Mounting plate for the switchgear in a control cabinet; 150 a year. Millimetres: x from the cabinet's middle, z from its underside.

- Enters through a 956 wide door opening; may be tilted 18°.
- Room: x −488 (mains cable) to 523, z 2 to 766.
- Six posts, M8: (−466,548), (−466,100), (−158,110), (−158,678), (379,422), (290,110).
- About 25 kg of devices, fitted and changed from the front only, with M5 screws at x; z:
  - rails −439.5/−314.5/−139.5; 614, −33/17/117; 636, 229.5/329.5/454.5; 308/471/626, 380.5/430.5/480.5; 146
  - ducts −388/−108/172/452; 727, −84/178; 116.5/386.5/656.5, −441/−131/179; 46, 244/464; 224/385/546
  - computer −416.5/−246.5; 126/508, −385; 244/416, −270; 208.5/411.5
  - modules 9.5/80; 96/581
  - earths 8/74; 602, −172; 210, −472/−459/−446; 735
- Must conduct to earth at every screw.

The device screws span 952 mm, so with an edge beyond them the plate is wider than the door opening. The plate is 990 mm wide and goes in aslant: 990 × cos 18° = 942 mm, which passes the 956 mm opening. It is 730 mm high. Its left edge, at x −480, keeps 8 mm from the mains cable.

Nobody can reach behind it, so all 55 device holes are tapped M5 in the plate itself. In 3 mm sheet such a thread has 3 / 0.8 = 3.75 turns; 2 mm would give only 2.5. With only the six holes for the bolts, no device could be fitted. The 55 are cut to 4.2 mm at the places in the brief, then tapped M5.

The plate weighs about 17 kg. With 25 kg of devices, the six M8 bolts carry 42 × 9.81 / 6 = 69 N each on average, which is little for that size. Their holes are 9 mm.

It is laser cut from galvanised DX51D and left unpainted, because bare zinc connects every screw and earth lug to the plate. The corners are rounded to 12 mm.

The model, in CadQuery:

```python
"""Lower plate, drawn lying flat: x as in the brief, y is the brief's z, and the front face is on z = 0."""

import cadquery as cq

PLATE_SHEET = 3
PLATE_X = (-480, 510)
PLATE_Z = (32, 762)
PLATE_BOLTS = [(-466, 548), (-466, 100), (-158, 110), (-158, 678), (379, 422), (290, 110)]
DEVICE_SCREWS = [  # x; z
    ([-439.5, -314.5, -139.5], [614]),  # rails
    ([-33, 17, 117], [636]),
    ([229.5, 329.5, 454.5], [308, 471, 626]),
    ([380.5, 430.5, 480.5], [146]),
    ([-388, -108, 172, 452], [727]),  # ducts
    ([-84, 178], [116.5, 386.5, 656.5]),
    ([-441, -131, 179], [46]),
    ([244, 464], [224, 385, 546]),
    ([-416.5, -246.5], [126, 508]),  # computer
    ([-385], [244, 416]),
    ([-270], [208.5, 411.5]),
    ([9.5, 80], [96, 581]),  # modules
    ([8, 74], [602]),  # earths
    ([-172], [210]),
    ([-472, -459, -446], [735]),
]
PLATE_TAPS = [(x, z) for xs, zs in DEVICE_SCREWS for x in xs for z in zs]
TAP_HOLE = 4.2  # then tapped M5
CLEAR = {3: 3.4, 4: 4.5, 5: 5.5, 6: 6.6, 8: 9, 10: 11}  # ISO 273

plate = (
    cq.Workplane("XY", origin=(PLATE_X[0], PLATE_Z[0], -PLATE_SHEET))
    .box(PLATE_X[1] - PLATE_X[0], PLATE_Z[1] - PLATE_Z[0], PLATE_SHEET, centered=False)
    .edges("|Z")
    .fillet(12)
    .faces(">Z")
    .workplane(origin=(0, 0, 0))
    .pushPoints(PLATE_BOLTS)
    .hole(CLEAR[8])
    .pushPoints(PLATE_TAPS)
    .hole(TAP_HOLE)
)

result = plate
```
